This is the hub of a rail wheel on a pallet shuttle. Distances run outward from the wall that its housing is bolted to.

- Axle: 25 mm from 34 to 50, with a square-ended key 8 wide and 16 long, whose top is 15.5 from the axis. A 32 mm end washer bears at 50.
- The fixed housing reaches inside the wheel: 106 across up to 7, then 74 across up to 33. The wheel turns round it without touching.
- An 8 mm polyurethane tyre is moulded on, 108 outside, from 17 to 54. It must not creep or peel.
- A guide flange of 120 runs against the rail, its guiding face at 17.
- A cap is pressed in from outside; its ring is 60 across and 3.6 long, its seat at 54.
- Load 4.9 kN, torque up to 80 N m.
- Dry, dusty hall. 1,600 a year.

Everything but the keyway is round, so the core is turned from C45 bar and broached.

It is a cup over the housing. The 78 mm hollow clears the barrel by 2 mm all round, and the inner edge and the hub's face stay 1 mm off the housing. The hub disc fills 34 to 50. The tyre's middle, at 35.5, lies over it, so the load goes almost straight into the axle.

The key carries 80 / 0.0125 = 6,400 N on 16 x 3 mm, or 133 MPa, which C45 takes.

The tyre's seat is 92 across. Two grooves, 4 wide and 2 deep, let the polyurethane lock in sideways; the seat is also knurled, blasted and primed for the bond. The rim is 7 thick, and 5 under the inner groove.

The flange is one with the core, so steel and not tyre meets the rail; its edge slopes toward the tread. A 60 mm recess, 4 deep, takes the cap's ring and the end washer.

The part in CadQuery (millimetres):

```python
"""Lane wheel core."""

import cadquery as cq

SIDES = (1, -1)
LEAD_IN = 0.5  # chamfer on bores, spigots and shaft ends
WHEELS = {"lane": (108, 120, 17, 54), "cross": (110, 120, 13, 50)}  # tread, flange, and where the tread begins and ends
SHAFT = 25
KEY_WIDE = 8
KEY_TOP = 15.8
HUB_FROM = 34
HUB_TO = 50
WHEEL_FROM, TYRE, TYRE_GROOVE, TYRE_GROOVE_PITCH = 8, 8, (4, 2), 16
CORE_HOLLOW, CORE_RECESS = 78, 60


def turned(points):
    """A turned piece, from the (diameter, z) points of its half section."""
    return cq.Workplane("XZ").polyline([(d / 2, z) for d, z in points]).close().revolve(360, (0, 0, 0), (0, 1, 0))


def hub_keyway(length):
    """Broached through a hub, on its +x side."""
    return cq.Workplane("XY").box(KEY_TOP, KEY_WIDE, 2 * length, centered=(False, True, True))


def core_outside(kind):
    tread, flange, start, end = WHEELS[kind]
    seat = tread - 2 * TYRE
    return [(flange - 2, WHEEL_FROM), (flange, WHEEL_FROM + 1), (flange, start - 2), (flange - 4, start), (seat, start), (seat, end)]


def tyre_grooves(kind):
    """Where the two grooves in a core's seat begin and end."""
    middle = sum(WHEELS[kind][2:]) / 2
    return [(middle + (side * TYRE_GROOVE_PITCH - TYRE_GROOVE[0]) / 2, middle + (side * TYRE_GROOVE_PITCH + TYRE_GROOVE[0]) / 2) for side in SIDES]


def groove_ring(kind, start, end):
    seat = WHEELS[kind][0] - 2 * TYRE
    return (
        cq.Workplane("XY", origin=(0, 0, start))
        .circle(seat / 2)
        .circle(seat / 2 - TYRE_GROOVE[1])
        .extrude(end - start)
    )


def core_recess(kind):
    """From the outer face to the bore; a lane wheel's takes the hub cap."""
    end, c = WHEELS[kind][3], LEAD_IN
    recess = [(CORE_RECESS + 2 * c, end), (CORE_RECESS, end - c), (CORE_RECESS, HUB_TO)] if end > HUB_TO else []
    return recess + [(SHAFT + 2 * c, HUB_TO), (SHAFT, HUB_TO - c)]


def core_hollow():
    """From the inner face to the bore; it goes over the housing."""
    c = LEAD_IN
    return [(CORE_HOLLOW + 2 * c, WHEEL_FROM), (CORE_HOLLOW, WHEEL_FROM + c), (CORE_HOLLOW, HUB_FROM), (SHAFT + 2 * c, HUB_FROM), (SHAFT, HUB_FROM + c)]


def wheel_core(kind):
    """The tyre is bonded to a seat that is knurled, blasted and primed, and it fills two grooves there."""
    core = turned(core_outside(kind) + core_recess(kind) + core_hollow()[::-1])
    for start, end in tyre_grooves(kind):
        core = core.cut(groove_ring(kind, start, end))
    return core.cut(hub_keyway(HUB_TO + 1))


def make_lane_wheel_core():
    return wheel_core("lane")


result = make_lane_wheel_core()
```
